- Carries one end of the vertical lift screw of a press manipulator; one common part for both ends, 300 a year.
- Datum: screw axis and the part's upper face.
- At the foot: a pair of 20 × 47 × 14 mm angular contact bearings. At the top: one ball bearing of the same size, free to rise as the screw warms.
- A 52 mm square cap with four 5.5 mm holes at ±20 mm closes the bearings from above.
- Mast face 34 mm behind the axis, with M8 threads at ±33 mm across, 10 and 30 mm below the datum face.
- Two M14 × 1.5 shock absorbers, 50 mm to each side of the axis, 45 J each over 12 mm.
- Screw thrust: 6.1 kN peak.
- The carriage passes 31 mm in front of the axis; guide blocks leave ±76 mm across.

One seat has to suit two bearing arrangements. I bore it 47 mm and 28 mm deep: the pair fills it at the foot, and at the top the single bearing has 14 mm left to rise. Below it a 41 mm bore leaves a shoulder 12 mm thick. The 6.1 kN thrust on its 415 mm² is 15 MPa, easy for 6061-T6, so the block is milled from aluminium bar.

The body is 120 × 60 × 40 mm. Its front stands 26 mm from the axis, which keeps 5 mm from the passing carriage and leaves 2.5 mm of wall beside the seat.

Both absorbers screw straight into the block through its full height. Stopping 90 J over 12 mm means at least 7.5 kN, acting 34 mm from the mast. That pulls the more heavily loaded pair of M8 screws with about 3.8 kN each. The screws pass through the whole depth, with counterbores 9 mm deep that keep their heads off the carriage.

The part in CadQuery (millimetres):

```python
"""Screw support. Holds the pair of angular contact bearings at the lift screw's foot, or the floating bearing at its top."""

import cadquery as cq

LEAD_IN = 0.5
PITCH = {3: 0.5, 4: 0.7, 5: 0.8, 6: 1, 8: 1.25, 10: 1.5, 12: 1.75, 14: 1.5, 16: 2}
CORE = {3: 2.5, 4: 3.3, 5: 4.2, 6: 5, 8: 6.8, 10: 8.5, 12: 10.2, 14: 12.5, 16: 14}
CLEAR = {3: 3.4, 4: 4.5, 5: 5.5, 6: 6.6, 8: 9, 10: 11, 12: 13.5, 14: 15.5, 16: 17.5}
COUNTERBORE = {4: 8, 5: 10, 6: 11, 8: 14.5}
BEARINGS = {7204: (20, 47, 14), 6204: (20, 47, 14), 7002: (15, 32, 9), 6002: (15, 32, 9)}
DRILL_POINT = 0.3  # height of a 118 degree point, in diameters

ABSORBER_M = 14
SUPPORT_W, SUPPORT_DEEP, SUPPORT_H, SUPPORT_AXIS = 120, 60, 40, 34
SUPPORT_BOLT_Y = 33
SUPPORT_BOLT_Z = 10
SUPPORT_CAP_BOLT = 20
SUPPORT_HOLE = 41
LIFT_BUFFER_Y = 50
SUPPORT_SEAT = 9


def blind(m, thread):
    """The room of a blind tapped hole, from z = 0 down, with its drill point."""
    depth = thread + 3 * PITCH[m]
    return (
        cq.Workplane("XZ")
        .polyline([
            (0, 0),
            (m / 2, 0),
            (m / 2, -thread),
            (CORE[m] / 2, -thread),
            (CORE[m] / 2, -depth),
            (0, -depth - DRILL_POINT * CORE[m]),
        ])
        .close()
        .revolve(360, (0, 0, 0), (0, 1, 0))
        .val()
    )


_, outside, width = BEARINGS[7204]

# body with the bearing seat and its lead-in
block = (
    cq.Workplane("XY")
    .box(SUPPORT_DEEP, SUPPORT_W, SUPPORT_H)
    .translate((SUPPORT_DEEP / 2 - SUPPORT_AXIS, 0, -SUPPORT_H / 2))
    .faces(">Z").workplane(origin=(0, 0, 0))
    .cboreHole(SUPPORT_HOLE, outside, 2 * width)
    .faces(">Z").edges("%CIRCLE").chamfer(LEAD_IN)
)

# lift buffers
block = (
    block.faces(">Z").workplane(origin=(0, 0, 0))
    .pushPoints([(0, -LIFT_BUFFER_Y), (0, LIFT_BUFFER_Y)])
    .hole(ABSORBER_M)
)

# mounting bolts
block = (
    block.faces(">X").workplane(origin=(0, 0, -SUPPORT_H / 2))
    .rarray(2 * SUPPORT_BOLT_Y, 2 * SUPPORT_BOLT_Z, 2, 2)
    .cboreHole(CLEAR[8], COUNTERBORE[8], SUPPORT_SEAT)
)

# cap bolts
cap_bolt = blind(5, 12)
cap_bolts = (
    cq.Workplane("XY")
    .rarray(2 * SUPPORT_CAP_BOLT, 2 * SUPPORT_CAP_BOLT, 2, 2)
    .eachpoint(lambda loc: cap_bolt.moved(loc))
)

result = block.cut(cap_bolts)
```
